Two of these rods guide the base slide of each tower in a foam cutter, and tie its two end brackets together. Number needed: 240 a year.

Measured from the outside of the motor's bracket:
- Motor's bracket: 2 mm walls at 0 to 2 and 42 to 44 mm, with holes of 8 H7 and 10 H7. A loose sleeve, 40 mm long with a 10.1 mm bore, fills the gap between them and must be clamped with the walls.
- Idle bracket: 2 mm walls at 600 to 602 and 642 to 644 mm, with holes of 14.05 and 8 H7.
- An M5 × 12 screw with a 1.2 mm conical washer at each end.
- Plastic bushes with a 14 E10 bore slide along it.

The carriage loads it with up to 95 N across, at mid-length. Straightness and stiffness matter more than strength. It works indoors, dry and bare, among foam crumbs.

A dry, uncoated sliding surface calls for stainless, so I take ground 303 bar at its full 14 mm and turn only the ends. Held just at the inner walls, 556 mm apart, it bends at most 0.9 mm under 95 N, with 49 MPa.

The motor end has a 9.97 mm journal. Its shoulder bears on the outside of the inner wall, so the screw pulls outer wall, sleeve and inner wall against it. The 7.97 mm spigot beyond it has its own shoulder 0.5 mm clear of the outer wall; touching there would leave the sleeve loose. At the idle end the 14 mm bar itself meets the outer wall.

The rod is 643.4 mm long. Each end therefore stops 0.3 mm inside the sheet, and the screw clamps the bracket rather than the rod's end. The M5 threads are 14 mm deep, where the screw reaches 10.5 mm. A 0.5 mm chamfer on the 14 mm diameter leads the bushes on.

The model, in FreeCAD:

```python
"""Base rod, along z. Its motor end is at z = 0, which lies 0.3 mm inside the outside of the motor's bracket."""

import math
import FreeCAD as App
import Part
from FreeCAD import Vector

BASE_LENGTH = 644
SHEET = 2
BRACKET_DEPTH = 44
ROD_D = 14
SPIGOT_SEAT, JOURNAL_SEAT, PILOT_PLAY = 8, 10, 0.03  # the brackets' holes, reamed H7 in a jig after folding: they set the rods' pitch
ROD_SUNK = 0.3  # a rod ends so far inside the sheet, which its screw then draws against the shoulder
ROD_SPIGOT = SHEET - ROD_SUNK  # at the far end
ROD_JOURNAL = BRACKET_DEPTH - ROD_SUNK  # at the motor end, through both walls and the spacer between them
JOURNAL_SPIGOT = ROD_SPIGOT + 0.5  # its shoulder stands clear, so that the spacer is clamped
ROD_CHAMFER, SPIGOT_CHAMFER = 0.5, 0.3
ROD_THREAD = 5
ROD_THREAD_DEPTH = 14
ROD_DRILL, ROD_DRILL_DEPTH = 4.2, 18
BASE_ROD = BASE_LENGTH - 2 * ROD_SUNK


def chamfered(d, start, end, size):
    """A cylinder along z from start to end, with both its ends chamfered."""
    cylinder = Part.makeCylinder(d / 2, end - start, Vector(0, 0, start))
    return cylinder.makeChamfer(size, [e for e in cylinder.Edges if isinstance(e.Curve, Part.Circle)])


def drilled(d, depth, base, direction):
    """A hole from base along direction, with the point of a 118 degree drill."""
    hole = Part.makeCylinder(d / 2, depth, base, direction)
    point = Part.makeCone(d / 2, 0, d / 2 / math.tan(math.radians(59)), base + direction * depth, direction)
    return hole.fuse(point)


length = BASE_ROD

rod = chamfered(SPIGOT_SEAT - PILOT_PLAY, 0, length, SPIGOT_CHAMFER)
for d, start, size in ((JOURNAL_SEAT - PILOT_PLAY, JOURNAL_SPIGOT, SPIGOT_CHAMFER), (ROD_D, ROD_JOURNAL, ROD_CHAMFER)):
    rod = rod.fuse(chamfered(d, start, length - ROD_SPIGOT, size)).removeSplitter()
for end, inward in ((Vector(0, 0, length), Vector(0, 0, -1)), (Vector(0, 0, 0), Vector(0, 0, 1))):
    rod = rod.cut(drilled(ROD_DRILL, ROD_DRILL_DEPTH, end, inward))
    rod = rod.cut(Part.makeCylinder(ROD_THREAD / 2, ROD_THREAD_DEPTH, end, inward))

result = rod.removeSplitter()
Part.show(result)
```
